On our gripper, a steel fork tilts through 90° about a 35 mm pin that runs in a steel knuckle. Something has to keep the fork's arms from rubbing on the knuckle, one piece on each side.

From the knuckle's face to the fork's arm is 7 mm. The knuckle's face is the floor of a round recess, 60.3 mm across and 2 mm deep. On the fork's side lies a 1 mm steel shim, 45 mm across, chosen to suit each welded fork. Leave 0.2 mm of play on each side.

Sideways thrust reaches about 2.1 kN when the arm runs into its end stop. The joint moves slowly and gets no regular grease. Indoors; 120 pieces a year.

Steel on steel would gall here, so the piece is a plain thrust washer of phosphor bronze, turned from bar. At this number a turned ring needs no tooling.

The gap gives the thickness: 7 mm less the 1 mm shim and 0.2 mm of play is 5.8 mm. The outside is 60 mm, so the washer drops into the recess and is centred by it. The 35.5 mm bore therefore needn't touch the pin, and the pin slides through without catching.

The shim is the smaller contact: from 35.5 to 45 mm across it has 600 mm², which takes 2.1 kN at 3.5 MPa, low for bronze even when dry. The outer edges have 0.5 mm chamfers, which help the washer into its recess.

CAD program (FreeCAD, mm):

```python
"""Tilt washer."""

import FreeCAD as App
import Part
from FreeCAD import Vector

LEAD_IN = 0.5
TUBE = 100
KNUCKLE_SPOT_DEPTH = 2
KNUCKLE_HALF = TUBE / 2 - KNUCKLE_SPOT_DEPTH
LUG_Y = 55
FLOAT = 0.4
TILT_SHIM_LENGTH = 1

bore = 35.5
od = 60
length = LUG_Y - KNUCKLE_HALF - TILT_SHIM_LENGTH - FLOAT / 2

edge = min(LEAD_IN, length / 6)
ring = Part.makeCylinder(od / 2, length)
ring = ring.makeChamfer(edge, [e for e in ring.Edges if isinstance(e.Curve, Part.Circle)])
ring = ring.cut(Part.makeCylinder(bore / 2, length + 2, Vector(0, 0, -1)))

result = ring
Part.show(result)
```
